- Carries a syringe's plunger up and down 30 mm inside a pump body.
- Datum: syringe axis, body's underside; x right, y rear, z up; syringe full.
- Plunger: 4 mm rod, foot at z = 14.7, ball end centred at 16.5, clamped by an M3 thumbscrew from the front.
- Guides: two 6 mm rods at x = ±13.5, y = 28, with bushes 8 mm outside and 8 long.
- Screw, 10 mm, at x = 0, y = 28; its pressed nut is 14 x 12, with a groove at half its length for an M3 set screw from the rear.
- Body: front wall y = 15 to 19 with a slot 15 wide; inside x = -22 to 23.5, z = 6 to 75; motor from y = 42.
- Magnetic strip 4 x 1, outer face x = -21.7, passes a sensor at y = 32.5, z = 34, and runs at least 8 mm past it at both stroke ends. The floor has a 5 x 5 slot below it, centred at x = -20.2, y = 32.5. Under the floor a pulley 35 mm across turns on the screw's axis, its top at z = -1.5.
- Home stop: adjustable screw at x = 6, y = 36.
- Load: 200 N down on the finger.
- 50 yearly.

The plunger stands 28 mm ahead of the rods, so 200 N tilts the carriage with 5.6 N m. Height between the bushes answers that. The block is 30 mm tall with a bush at each end, 22 mm between centres, which gives 255 N shared by two rods.

A finger 13 mm wide passes the 15 mm slot with 1 mm a side, but only 0.34 mm at the wall's inner edges, where the finger's root widens into the block with R2.6. Ahead of the wall it is 8 mm thick, and where it starts to deepen, 9 mm from the load, it sees 1800 / 139 = 13 MPa. Aluminium 6061 is ample and light.

The strip has to be longer than the block, so a fin 2.5 mm thick carries it above and below. Its narrow tail dips through the slot in the floor, and the wider heel above the tail serves as the lower stop.

It is milled in two set-ups. The seats of bushes and nut are finished in the same one, so they stay parallel.

CAD program (build123d, mm):

```python
"""Carriage. z = 0 is its own underside, which lies 10.5 mm above the body's underside with the syringe full; x and y are as in the brief."""

import math
from typing import NamedTuple
from build123d import *

Y = (0, 1, 0)
Z = (0, 0, 1)
NY = (0, -1, 0)
NZ = (0, 0, -1)
PITCH = {2: 0.4, 2.5: 0.45, 3: 0.5, 4: 0.7, 8: 1.25}  # ISO metric coarse
LEAD_IN = 0.3  # chamfer at the mouth of a seat
DRILL_POINT = 140
BODY_LEFT = -25
BODY_RIGHT = 23.5
BODY_FRONT = 15
BODY_W = BODY_RIGHT - BODY_LEFT
SCREW_Y = 28
ROD_X = 13.5
BUSH_D = 8
NUT_D = 14
NUT_L = 12
CARRIAGE_LEFT, CARRIAGE_RIGHT, CARRIAGE_FRONT, CARRIAGE_BACK, CARRIAGE_H = -20.7, 22.5, 20, 38.5, 30
CARRIAGE_R, TONGUE_R, SCREW_WAY_D = 1, 2.6, 11
FINGER_W, FINGER_TIP, FINGER_LOW, FINGER_HIGH, FINGER_R, GUSSET_Y = 13, -9.5, 2, 10, 5, 9
FINGER_MID = (FINGER_LOW + FINGER_HIGH) / 2
FIN_T, FIN_FRONT, FIN_LOW, FIN_HEEL, FIN_HIGH = 2.5, 30.5, -14.5, -4, 32.5  # its tail dips through the floor, and its heel is the lower stop
SCALE_W = 4
THUMB_M = 3
PLUNGER_D = 4
PLUNGER_FOOT = 4.2


class Bore(NamedTuple):
    """A hole from a point along a direction. kind: drill, flat (flat-bottomed), ream or tap. A blind reamed or tapped one is drilled deeper, to pilot."""
    kind: str
    at: tuple
    along: tuple
    d: float
    depth: float
    pilot: float = 0
    lead: float = 0
    stock: float = 0.2  # what the reamer takes

    @property
    def core(self):
        return {"tap": self.d - PITCH.get(self.d, 0), "ream": round(self.d - self.stock, 1)}.get(self.kind, self.d)

    def drilled(self):
        """The same hole before it is reamed."""
        return self._replace(kind="drill", d=self.core, lead=self.lead + (self.d - self.core) / 2)


def point_of(d):
    return d / 2 / math.tan(math.radians(DRILL_POINT / 2))


def facing(at, along, x=None):
    """A place whose z points along a direction."""
    return Location(Plane(origin=at, x_dir=x, z_dir=along))


def block(x0, x1, y0, y1, z0, z1, mode=Mode.ADD):
    with Locations(((x0 + x1) / 2, (y0 + y1) / 2, (z0 + z1) / 2)):
        Box(abs(x1 - x0), abs(y1 - y0), abs(z1 - z0), mode=mode)


def turn(profile, place=Location(), mode=Mode.ADD):
    """Revolves an outline of (diameter, z) about the z of a place."""
    with BuildSketch(Plane(place * Plane.XZ.location)) as half:
        Polygon(*[(d / 2, z) for d, z in profile], align=None)
    revolve(half.sketch, Axis(place.position, Plane(place).z_dir), mode=mode)


def drill(bores):
    for b in bores:
        wall = [(b.d + 2 * b.lead, 0), (b.d, b.lead)] if b.lead else [(b.d, 0)]
        end = [(b.core, b.depth), (b.core, b.pilot), (0, b.pilot + point_of(b.core))] if b.pilot else [(0, b.depth)]
        turn([(0, 0), *wall, (b.d, b.depth), *end], facing(b.at, b.along), Mode.SUBTRACT)


def near(shapes, *spots):
    return [min(shapes, key=lambda s: (s.center() - Vector(spot)).length) for spot in spots]


CARRIAGE_BORES = [
    *[Bore("ream", (s * ROD_X, SCREW_Y, CARRIAGE_H), NZ, BUSH_D, CARRIAGE_H, lead=LEAD_IN) for s in (-1, 1)],
    Bore("drill", (0, SCREW_Y, CARRIAGE_H), NZ, SCREW_WAY_D, CARRIAGE_H, lead=LEAD_IN),
    Bore("flat", (0, SCREW_Y, 0), Z, NUT_D, NUT_L, lead=LEAD_IN),
    Bore("flat", (0, 0, FINGER_HIGH), NZ, PLUNGER_D, FINGER_HIGH - PLUNGER_FOOT, lead=LEAD_IN),
    Bore("tap", (0, FINGER_TIP, FINGER_MID), Y, THUMB_M, -FINGER_TIP - 1),
    Bore("tap", (0, CARRIAGE_BACK, NUT_L / 2), NY, 3, CARRIAGE_BACK - SCREW_Y - NUT_D / 2 + 0.5),
]


def carriage_plan():
    w = FINGER_W / 2
    with BuildSketch() as plan:
        Polygon((CARRIAGE_LEFT, CARRIAGE_FRONT), (-w, CARRIAGE_FRONT), (-w, FINGER_TIP), (w, FINGER_TIP), (w, CARRIAGE_FRONT), (CARRIAGE_RIGHT, CARRIAGE_FRONT),
                (CARRIAGE_RIGHT, CARRIAGE_BACK), (CARRIAGE_LEFT, CARRIAGE_BACK), align=None)
        fillet([v for v in plan.vertices() if abs(v.X) > FINGER_W], CARRIAGE_R)
        fillet(near(plan.vertices(), (-w, FINGER_TIP), (w, FINGER_TIP)), FINGER_R)
        fillet(near(plan.vertices(), (-w, CARRIAGE_FRONT), (w, CARRIAGE_FRONT)), TONGUE_R)
    return plan.sketch


plan, ahead = carriage_plan(), FINGER_TIP - 1
with BuildPart() as carriage:
    block(CARRIAGE_LEFT, CARRIAGE_LEFT + FIN_T, FIN_FRONT, CARRIAGE_BACK, FIN_HEEL, FIN_HIGH)  # carries the encoder's scale
    block(CARRIAGE_LEFT, CARRIAGE_LEFT + FIN_T, FIN_FRONT, FIN_FRONT + SCALE_W, FIN_LOW, FIN_HEEL)
    with BuildSketch(Plane.YZ):
        Polygon((ahead, FINGER_LOW), (GUSSET_Y, FINGER_LOW), (GUSSET_Y + FINGER_LOW, 0), (CARRIAGE_BACK, 0), (CARRIAGE_BACK, CARRIAGE_H), (BODY_FRONT, CARRIAGE_H),
                (BODY_FRONT, FINGER_HIGH + BODY_FRONT - GUSSET_Y), (GUSSET_Y, FINGER_HIGH), (ahead, FINGER_HIGH), align=None)
    extrude(amount=BODY_W / 2, both=True)
    extrude(Pos(0, 0, FIN_LOW) * plan, FIN_HIGH - FIN_LOW, dir=Z, mode=Mode.INTERSECT)
    drill(CARRIAGE_BORES)
    for s in (-1, 1):
        turn([(0, 0), (BUSH_D + 2 * LEAD_IN, 0), (BUSH_D, LEAD_IN), (0, LEAD_IN)], Pos(s * ROD_X, SCREW_Y), Mode.SUBTRACT)

result = carriage.part
```
